Job: an idler that runs on the smooth back of a toothed drive belt and keeps its slack side tight.

The belt is 15 mm wide and 3.6 mm thick over its teeth. Its pulleys are 37 mm across, and I don't want it bent more sharply than they bend it. The roller turns on the outer ring of a 15 x 32 x 9 mm bearing centred under the belt; the inner ring stands on a fixed pin. Your part must not creep off the bearing.

Measured from the belt's centreline, a spanner hexagon ends 10 mm away toward the arm. Measured from the roller's axis, the tooth tips of the belt's other strand come as near as 24.4 mm. The load is up to 100 N at about 230 rpm, in a damp case that can get warm. 400 a year.

Two limits settle the diameter. It should be no less than the pulleys' 37 mm, and the belt on its back must miss the other strand: 24.4 - 3.6 leaves a radius of 20.8 mm. I take 40 mm, which clears by about 0.8 mm at the closest setting. A width of 18 mm gives 1.5 mm beyond each edge of the belt and stays 1 mm off the hexagon.

It is turned and parted from 6061-T6 bar. Here the outer ring turns, so a loose seat would creep. The seat is 31.975 mm, 0.025 mm tight; aluminium grows more than the steel ring as it warms, and the bearing also goes in with retaining compound.

A 28 mm bore leaves a shoulder on one side of the bearing, and a 33.7 mm circlip groove holds it on the other. The wall outside the groove is still 3.15 mm.

CAD program (build123d, mm):

```python
"""Tensioner roller. Origin on its axis, at the end toward the arm; z points away from the arm, and the belt's centreline is at z = 9."""

from math import hypot, radians, sin, tan
from build123d import *

SEAT_FIT = 0.025
LEAD = 0.5
B6002 = (15, 32, 9, 20.4)  # 6002-2RS: bore, outside, width, inner ring
TENSIONER_D = 40
TENSIONER_W = 18
BORE_CIRCLIP = (33.7, 1.3)


def outline(points):
    """A closed outline through (x, y) or (x, y, corner radius)."""
    corners = []
    for k, point in enumerate(points):
        here = Vector(point[:2])
        back, on = ((Vector(points[i % len(points)][:2]) - here).normalized() for i in (k - 1, k + 1))
        radius, half = point[2] if len(point) > 2 else 0, radians(back.get_angle(on)) / 2
        corners.append((here + back * radius / tan(half), here + (back + on).normalized() * radius * (1 / sin(half) - 1), here + on * radius / tan(half)) if radius else (here,))
    with BuildSketch() as sketch:
        with BuildLine():
            for corner, following in zip(corners, corners[1:] + corners[:1]):
                if len(corner) == 3:
                    ThreePointArc(*corner)
                if (following[0] - corner[-1]).length > 1e-6:
                    Line(corner[-1], following[0])
        make_face()
    face = sketch.sketch.face()
    return face if face.normal_at().Z > 0 else -face


def chamfered(points):
    """(radius, z) or (radius, z, chamfer) as plain points."""
    result = []
    for k, point in enumerate(points):
        for other in (points[k - 1], points[(k + 1) % len(points)]) if len(point) > 2 else ():
            share = point[2] / hypot(other[0] - point[0], other[1] - point[1])
            result.append((point[0] + (other[0] - point[0]) * share, point[1] + (other[1] - point[1]) * share))
        result += [point] * (len(point) == 2)
    return result


def half_section(points):
    return Plane.XZ * outline(chamfered(points))


TIGHT_SEAT = (B6002[1] - SEAT_FIT) / 2
SEAT_SHOULDER = B6002[1] / 2 - 2
TENSIONER_SEAT = (TENSIONER_W - B6002[2]) / 2
TENSIONER_GROOVE = (TENSIONER_SEAT + B6002[2], TENSIONER_SEAT + B6002[2] + BORE_CIRCLIP[1])  # the outer ring lies between a shoulder and a circlip
TENSIONER_ROLLER = [(SEAT_SHOULDER, 0, LEAD), (TENSIONER_D / 2, 0, LEAD), (TENSIONER_D / 2, TENSIONER_W, LEAD), (TIGHT_SEAT, TENSIONER_W, LEAD), (TIGHT_SEAT, TENSIONER_GROOVE[1]),
                    (BORE_CIRCLIP[0] / 2, TENSIONER_GROOVE[1]), (BORE_CIRCLIP[0] / 2, TENSIONER_GROOVE[0]), (TIGHT_SEAT, TENSIONER_GROOVE[0]), (TIGHT_SEAT, TENSIONER_SEAT), (SEAT_SHOULDER, TENSIONER_SEAT)]
points = TENSIONER_ROLLER

with BuildPart() as piece:
    revolve(half_section(points))

result = piece.part
```
